- Indoor robot's chassis, 300 a year.
- Datum: underside, midway between the axles and between the sides; x rearward, z up; mm.
- Gearmotors 25 across: axes x ±52.5, z 19, faces y ±74.5, boss 7, M3 at ±8.5 along x. Wheels, 24 outboard, bring 19 N up and 13.5 N sideways 43 below.
- Cover bars inside the sides, z 72: M3 x ±8, ±58; pins 3 mm, 1 proud, x ±21. Cover underside z 79.5, sloping down at 45 degrees ahead of x -81.4 and behind x 79.4; lip x -98.5.
- Rear panel: face x 89, from z 26.3; M3 x 80.8, z 53.5, 61.
- Range sensors y ±50.5, z 33.5 front, 17.5 rear: view 26×6, M3 37 apart.
- Floor fixings: controller 72×84; cell board 48×110 about y -7; inertial module 21 apart, y 64; fan 25 square, x -58, holes 20×20.
- Cells, fuse leave downward: x ±29.3, y -51 to 35; hatch screws y -62, 48.
- M8 charger socket: rear, z 18.5.
- Tyres start at y ±79.5.

Almost everything bolts to this piece, so floor, sides and ends come from one blank of 1.5 mm 5052-H32, laser-cut and folded. That keeps the motor axes and the floor fixings in one part without welding, and needs no tool of its own at 300 a year.

The worst wheel turns its motor's face with 19 x 24 + 13.5 x 43 = about 1,040 N mm. Over the gearhead's 12.5 mm radius that is 83 N, shared by two M3 screws.

The sides are plain walls 152 mm apart outside, 3.5 mm clear of each tyre. The ends rise at 45 degrees, then stand upright. They are 0.25 mm narrower than the gap on each side, so they fold up between the walls. Reliefs at the four lower corners keep the bends apart.

The floor has a 60.4 x 96 mm opening for cells and fuse, a slotted grille under the fan and seven vents near the tail. Holes of 4.2 mm take pressed-in nuts and standoffs, since the sheet is too thin for threads.

The part in build123d (millimetres):

```python
"""Tub. Floor, both side walls and the chamfered ends in one blank. Origin: on the floor's underside, midway between the axles; the constants' heights count from the ground, 24 lower."""

from build123d import *

SHEET = 1.5
BEND_R = 1.5
BEND_OUT = BEND_R + SHEET
SEAM = 0.25  # between coated sheets
M3_CLEAR, M25_CLEAR = 3.4, 2.9
CLINCH_HOLE = 4.2  # shank of self-clinching M3 nuts and standoffs
WHEELBASE = 105
TYRE_D = 86
AXLE_Z = TYRE_D / 2
MOTOR_SCREW_PITCH = 17
BOSS_D = 7
TUB_W, TUB_Z = 152, 24
WALL_Y = TUB_W / 2 - SHEET  # inner face of a side wall
DECK_Z, NOSE_X = 105, -100
FRONT_X, FRONT_TOP = NOSE_X + SHEET + SEAM, 84
FLOOR_FRONT, FLOOR_REAR = -76, 80
REAR_X, REAR_WALL_TOP = 89, 50  # set in, so that the cover's tail and the tyres guard the rear panel
RELIEF = 3
BAY_Y, HATCH_OPENING = -7, (60.4, 96)  # uncovers the cells and the main fuse
VENT_X, VENT_L, VENT_W, VENT_PITCH, VENTS = 58, 20, 3, 8, 7
FAN_X = -58
FAN_HOLES = (20, 20)
GRILLE, GRILLE_PITCH = (14, 21, 24, 21, 14), 4.5  # the slots under it
CHARGE_AT, CHARGE_HOLE = (0, 42.5), 8.4  # M8 panel socket for the charger, in the rear wall
RANGE_Y, RANGE_FRONT_Z, RANGE_SCREW_PITCH, RANGE_WINDOW = 50.5, 57.5, 37, (26, 6)
RANGE_REAR_Z = 41.5
DECK_FRONT = -82
DECK_REAR = 80
UNDER_DECK = DECK_Z - SHEET
RAIL_H = 15
RAIL_Z = UNDER_DECK - RAIL_H / 2
RAIL_SCREW_X = (-58, -8, 8, 58)
DOWEL_X = (-21, 21)
DOWEL_CLEAR = 3.4
CELL_BOARD_HOLES = (48, 110)
CONTROLLER_HOLES = (72, 84)
IMU_AT = (0, 64)
IMU_PITCH = 21
PANEL_SCREW_X, PANEL_SCREW_Z = REAR_X - 8.2, (77.5, 85)  # clear of the rear tyres


def facing(point, z_dir, x_dir=None):
    """A place at point, with its z axis along z_dir."""
    return Plane(point, x_dir or ((0, 1, 0) if z_dir[0] else (1, 0, 0)), z_dir).location


def corners(pitch, centre=(0, 0)):
    """The four points of a rectangular hole pattern."""
    return [(centre[0] + i * pitch[0] / 2, centre[1] + j * pitch[1] / 2) for i in (-1, 1) for j in (-1, 1)]


def folded(plane, points, side):
    """The section of sheet whose outer face is folded through points."""
    with BuildSketch(plane) as section:
        with BuildLine():
            FilletPolyline(*points, radius=BEND_OUT)
            offset(amount=SHEET, side=side)
        make_face()
    return section.sketch


CELL_POSTS = corners(CELL_BOARD_HOLES, (0, BAY_Y))
FAN_SCREWS = corners(FAN_HOLES, (FAN_X, 0))
IMU_POSTS = [(IMU_AT[0] + side * IMU_PITCH / 2, IMU_AT[1]) for side in (-1, 1)]
HATCH_SCREWS = [(0, BAY_Y + side * CELL_BOARD_HOLES[1] / 2) for side in (-1, 1)]

front_rise, rear_rise, top = FLOOR_FRONT - FRONT_X, REAR_X - FLOOR_REAR, UNDER_DECK - SEAM - TUB_Z
fold_front, fold_rear = FLOOR_FRONT + RELIEF, FLOOR_REAR - RELIEF
with BuildPart() as tub:
    ends = [(FRONT_X, FRONT_TOP - TUB_Z), (FRONT_X, front_rise), (FLOOR_FRONT, 0), (FLOOR_REAR, 0), (REAR_X, rear_rise), (REAR_X, REAR_WALL_TOP - TUB_Z)]
    extrude(folded(Plane.XZ, ends, Side.LEFT), amount=WALL_Y - SEAM, both=True)
    with BuildSketch(Plane.XZ.offset(TUB_W / 2 - BEND_OUT), Plane.XZ.offset(-TUB_W / 2)):  # corner reliefs, square to the sloping ends
        Polygon((FLOOR_FRONT - 2 * RELIEF, 0), (FLOOR_REAR + 2 * RELIEF, 0), (FLOOR_REAR, 2 * RELIEF), (FLOOR_FRONT, 2 * RELIEF), align=None)
    extrude(amount=BEND_OUT, mode=Mode.SUBTRACT)
    sides = [(-TUB_W / 2, top), (-TUB_W / 2, 0), (TUB_W / 2, 0), (TUB_W / 2, top)]
    extrude(folded(Plane.YZ.offset(fold_front), sides, Side.LEFT), amount=fold_rear - fold_front, dir=(1, 0, 0))
    nose, tail = DECK_FRONT + SHEET, DECK_REAR - SHEET
    with BuildSketch(Plane.XZ.offset(WALL_Y), Plane.XZ.offset(-TUB_W / 2)):  # side walls
        Polygon((FLOOR_FRONT - BEND_OUT, BEND_OUT), (FLOOR_REAR + BEND_OUT, BEND_OUT), (REAR_X, rear_rise), (REAR_X, top - REAR_X + tail),
                (tail, top), (nose, top), (FRONT_X, top + FRONT_X - nose), (FRONT_X, front_rise), align=None)
    extrude(amount=SHEET)
    with BuildSketch(Plane.XZ):  # holes of both side walls
        with Locations([(side * WHEELBASE / 2, AXLE_Z - TUB_Z) for side in (-1, 1)]):
            Circle(BOSS_D / 2 + 0.15)
            with GridLocations(MOTOR_SCREW_PITCH, 0, 2, 1):
                Circle(M3_CLEAR / 2)
        with Locations([(x, RAIL_Z - TUB_Z) for x in RAIL_SCREW_X] + [(PANEL_SCREW_X, z - TUB_Z) for z in PANEL_SCREW_Z]):
            Circle(M3_CLEAR / 2)
        with Locations([(x, RAIL_Z - TUB_Z) for x in DOWEL_X]):
            Circle(DOWEL_CLEAR / 2)
    extrude(amount=TUB_W, both=True, mode=Mode.SUBTRACT)
    for x, z in ((FRONT_X, RANGE_FRONT_Z), (REAR_X - SHEET, RANGE_REAR_Z)):
        with BuildSketch(Plane.YZ.offset(x)):  # range sensors' windows
            with Locations([(side * RANGE_Y, z - TUB_Z) for side in (-1, 1)]):
                RectangleRounded(*RANGE_WINDOW, 1)
                with GridLocations(RANGE_SCREW_PITCH, 0, 2, 1):
                    Circle(M3_CLEAR / 2)
        extrude(amount=SHEET, mode=Mode.SUBTRACT)
    with Locations(facing((REAR_X, CHARGE_AT[0], CHARGE_AT[1] - TUB_Z), (1, 0, 0))):
        Hole(CHARGE_HOLE / 2, depth=SHEET)
    with BuildSketch():  # hatch opening, vents, the fan's grille and fixings in the floor
        with Locations((0, BAY_Y)):
            RectangleRounded(*HATCH_OPENING, 2)
        with Locations(corners(CONTROLLER_HOLES)):
            Circle(M3_CLEAR / 2)
        with Locations(IMU_POSTS + HATCH_SCREWS + CELL_POSTS):
            Circle(CLINCH_HOLE / 2)
        with Locations((VENT_X, 0)), GridLocations(0, VENT_PITCH, 1, VENTS):
            SlotOverall(VENT_L, VENT_W)
        with Locations(FAN_SCREWS):
            Circle(M25_CLEAR / 2)
        for k, length in enumerate(GRILLE, -(len(GRILLE) // 2)):
            with Locations((FAN_X, k * GRILLE_PITCH)):
                SlotOverall(length, VENT_W)
    extrude(amount=SHEET, mode=Mode.SUBTRACT)

result = tub.part
```
